Each of the two upright cheeks that guide a robot's lift needs a foot to stand on. We build 20 machines a year, so 40 feet.

Measure y outward from the lift's centre line and x across the cheek. The cheek is a welded aluminium channel. Its web is 108 wide and stands at y = 172 to 184. Its two ribs are 6 thick, with outer faces at x = ±60, and run from y = 148 to 250. Below lies a flat plate with M8 threads at x = ±36, y = 203 and 235.

The stretched arm puts a tipping moment of about 160 N m on each foot, in any direction. The rail on the cheek must end up square to the plate, and the cheek must be able to shift about half a millimetre before it is tightened. Use is indoors and dry.

The foot has to weld to an aluminium channel, so it is 5052 plate, laser-cut to the channel's own outline: 120 × 102 mm. Web and ribs then stand on it over their full length.

It is 12 mm thick. When the cheek tips outward, the inner bolts pull with about 1.5 kN each and the outer ones with 0.5. That bends the plate at the web with the full 160 N m. Over 120 × 12 mm this is 56 MPa, even without the ribs' help, and plate softened by welding still yields at about 65. The row of the inner bolts takes the same moment, but its two holes leave only 102 mm: 65 MPa, so there the plate needs the ribs. Counting just their lowest 30 mm brings the stress down to about 30 MPa.

Welding will warp it, so it is cut from thicker plate, and its sole is faced square to the rail's seat afterwards. The bolt holes are drilled then too. At 9 mm they leave the M8 screws half a millimetre each way for alignment. The heads clear web and ribs by more than 11 mm, enough for a key from above.

The model, in CadQuery:

```python
"""Cheek foot. Faced square to the rail's seat after welding."""

import cadquery as cq

CLEAR = {3: 3.4, 4: 4.5, 5: 5.5, 6: 6.6, 8: 9, 12: 13.5}
CHEEK = dict(w=120, inner=148, outer=(250, 190), foot=12, bolts=[(x, y) for x in (-36, 36) for y in (203, 235)])

result = (
    cq.Workplane("XY")
    .center(0, (CHEEK["inner"] + CHEEK["outer"][0]) / 2)
    .rect(CHEEK["w"], CHEEK["outer"][0] - CHEEK["inner"])
    .extrude(CHEEK["foot"])
    .cut(cq.Workplane("XY").pushPoints(CHEEK["bolts"]).circle(CLEAR[8] / 2).extrude(CHEEK["foot"]))
)
```
